Two hydraulic cylinders act on the lower frame of a levelling deck. One cross member takes both and carries their forces to the frame's side plates.

- Datum: the member's axis; y from the frame's middle.
- Side plates: 15 mm thick, from y = ±140 to ±155, welded on.
- First cylinder: two welded lugs, 12 mm thick, centred at y = -78.5 and -29.5.
- Second cylinder: two such lugs at y = -5 and 113.
- The cylinder pins lie 130 mm from the axis.
- Load: either cylinder can push with 134 kN, at a lever of up to 125 mm about the axis.
- Room: 70 mm round the axis.
- Outdoors, with frequent load changes. 120 a year.

Forces on 125 mm levers twist this member more than they bend it, so it should be a round tube. A box or beam of the same weight is poorer in torsion, and lugs at different angles fit a round tube without any jig flats.

Both cylinders are centred 54 mm off the middle, so each twists its nearer plate alike. The first is the worse case, as its outer lug stands further from that plate and so bends the tube more. It twists with 134 kN x 125 mm = 16.8 kNm, of which that plate takes 11.5. In 101.6 x 16 mm tube this gives 11.5 kNm / 160,600 mm³ = 72 MPa of shear. With the bending at that lug, 6.3 kNm / 80,300 mm³ = 78 MPa, the combined stress is about 147 MPa. That is low for S355, but the lug welds see every load change.

The tube is sawn to 310 mm, flush with the outer faces of the plates, and runs through them, so each can be welded all round. It needs no other work.

CAD program (build123d, mm):

```python
"""Lift cross tube, drawn along z: the brief's y is z here, from the tube's middle."""

import math
from build123d import *

CROSS_TUBE_D = 101.6
CROSS_TUBE_WALL = 16
ARM_T = 15
LIFT_ARM_Y = 140


def chained(parts):
    """A wire through points and three-point arcs, joined by lines."""
    edges = []
    for part, following in zip(parts, parts[1:] + parts[:1]):
        if len(part) == 3:
            edges.append(Edge.make_three_point_arc(*part))
        if (following[0] - part[-1]).length > 1e-6:
            edges.append(Edge.make_line(part[-1], following[0]))
    return Wire(edges)


def outline(corners):
    """A face through corners (u, v) or (u, v, radius)."""
    if sum(a[0] * b[1] - a[1] * b[0] for a, b in zip(corners, corners[1:] + corners[:1])) < 0:
        corners = corners[::-1]
    points, parts = [Vector(c[0], c[1]) for c in corners], []
    for k, (corner, p) in enumerate(zip(corners, points)):
        if len(corner) < 3:
            parts.append([p])
            continue
        a, b = (points[k - 1] - p).normalized(), (points[(k + 1) % len(points)] - p).normalized()
        half = math.acos(a.dot(b)) / 2
        run = corner[2] / math.tan(half)
        parts.append([p + a * run, p + (a + b).normalized() * corner[2] * (1 / math.sin(half) - 1), p + b * run])
    return Face(chained(parts))


def turned(profile):
    """A piece of revolution about z, from corners (r, z)."""
    with BuildPart() as piece:
        with BuildSketch(Plane.XZ):
            add(outline(profile))
        revolve(axis=Axis.Z)
    return piece.part


def sleeve(d, bore, z0, z1):
    return turned([(bore / 2, z0), (d / 2, z0), (d / 2, z1), (bore / 2, z1)])


def round_tube(d, wall, length):
    return sleeve(d, d - 2 * wall, -length / 2, length / 2)


LIFT_CROSS_TUBE = (CROSS_TUBE_D, CROSS_TUBE_WALL, 2 * (LIFT_ARM_Y + ARM_T))

result = round_tube(*LIFT_CROSS_TUBE)
```
